In the hinge of a kitchen robot's arm, this shaft takes torque from a worm wheel in the middle and gives it to two arm plates outside, 80 N m rated and 120 N m at peak, while it swings through a quarter turn at most. From its middle, the wheel's 25 mm bore spans 12 mm to each side and drives through an 8 × 7 × 22 mm key, bearings of 25 mm bore and 15 mm width follow directly, then 25 mm lip seals out to 33.5 mm. The plates are 8 mm thick with 16 mm square holes, their inner faces 34.5 mm from the middle, and each is held on by an M8 screw and a 24 mm washer; steam reaches the ends, and 120 shafts are needed a year.

The ends stand in steam, so the shaft is 304. It is turned from bar, and the squares and keyway are then milled.

One 25 mm diameter runs through wheel, bearings and seals, so everything goes on from either end. The squares are 15.96 mm, a close fit, with their corners turned down to 21 mm to stay clear of the corners of the holes. Each end stops 0.3 mm short of the plate's outer face, so the washer clamps the plate and not the shaft.

At peak each square carries 60 N m, about 75 MPa in shear with the M8 thread counted. The keyway is the weak spot. Its flank is 3.3 mm high and straight for 14 mm: 80,000 / 10.2 / 46 gives 170 MPa at rated torque, but 255 MPa at peak, above the 205 MPa or so at which soft 304 yields. In soft bar the peak is therefore missed. The shaft must be turned from cold-drawn 304 with a yield of at least 350 MPa, which is 1.37 times the pressure at peak.

The part in FreeCAD (millimetres):

```python
"""Hinge shaft."""

import FreeCAD as App
import Part
from FreeCAD import Vector

X, Y, Z = Vector(1, 0, 0), Vector(0, 1, 0), Vector(0, 0, 1)
SIDES = (-1, 1)
SLIP = 0.04
JOURNAL_FIT = 0.006
PITCH = {3: 0.5, 4: 0.7, 5: 0.8, 6: 1.0, 8: 1.25, 10: 1.0, 12: 1.75, 14: 1.5, 16: 1.5, 20: 1.5, 22: 1.5, 32: 1.5}
CORE = {3: 2.5, 4: 3.3, 5: 4.2, 6: 5.0, 8: 6.8}
TURRET_W = 67
HINGE_BEARING = (25, 52, 15)
KEY = (22, 8, 7)
SQUARE = 16
BAR_T = 8
FORK_W = TURRET_W + 2


def journal_d(bearing):
    return bearing[0] + JOURNAL_FIT


def turned(*corners):
    """The half section of a round piece through (radius, z), or (radius, z, chamfer)."""
    points = []
    for i, c in enumerate(corners):
        p = Vector(c[0], 0, c[1])
        if len(c) == 2:
            points.append(p)
            continue
        for other in (corners[i - 1], corners[(i + 1) % len(corners)]):
            way = Vector(other[0], 0, other[1]) - p
            points.append(p + way * (c[2] / way.Length))
    return Part.Face(Part.makePolygon(points + points[:1]))


def drill(shape, spot, up, d, depth):
    """A hole that goes in at a face, against its outward direction up."""
    return shape.cut(Part.makeCylinder(d / 2, depth, spot, up * -1))


def tap(shape, spot, up, m, depth):
    """A blind thread, with its core hole three pitches deeper."""
    shape = drill(shape, spot, up, m, depth)
    return drill(shape, spot, up, CORE[m], depth + 3 * PITCH[m])


SHAFT_END, KEY_SEAT = FORK_W / 2 + BAR_T - 0.3, HINGE_BEARING[0] / 2 - 4


def key_outline():
    r = KEY[1] / 2
    h = KEY[0] / 2 - r
    a, b = Vector(KEY_SEAT, -r, -h), Vector(KEY_SEAT, r, -h)
    c, d = Vector(KEY_SEAT, r, h), Vector(KEY_SEAT, -r, h)
    return Part.Face(Part.Wire([
        Part.Arc(a, Vector(KEY_SEAT, 0, -h - r), b).toShape(),
        Part.LineSegment(b, c).toShape(),
        Part.Arc(c, Vector(KEY_SEAT, 0, h + r), d).toShape(),
        Part.LineSegment(d, a).toShape(),
    ]))


def make_hinge_shaft():
    r, corner = journal_d(HINGE_BEARING) / 2, 10.5
    profile = turned((0, -SHAFT_END), (corner, -SHAFT_END, 0.5), (corner, -FORK_W / 2), (r, -FORK_W / 2, 0.5), (r, FORK_W / 2, 0.5), (corner, FORK_W / 2),
                     (corner, SHAFT_END, 0.5), (0, SHAFT_END))
    shaft = profile.revolve(Vector(0, 0, 0), Z, 360)
    square = SQUARE - SLIP
    for side in SIDES:
        low = min(side * FORK_W / 2, side * (FORK_W / 2 + BAR_T))
        around = Part.makeCylinder(r, BAR_T, Vector(0, 0, low))
        around = around.cut(Part.makeBox(square, square, BAR_T, Vector(-square / 2, -square / 2, low)))
        shaft = shaft.cut(around)
        shaft = tap(shaft, Z * (side * SHAFT_END), Z * side, 8, 16)
    shaft = shaft.cut(key_outline().extrude(X * KEY[2]))
    return shaft.removeSplitter()


result = make_hinge_shaft()
Part.show(result)
```
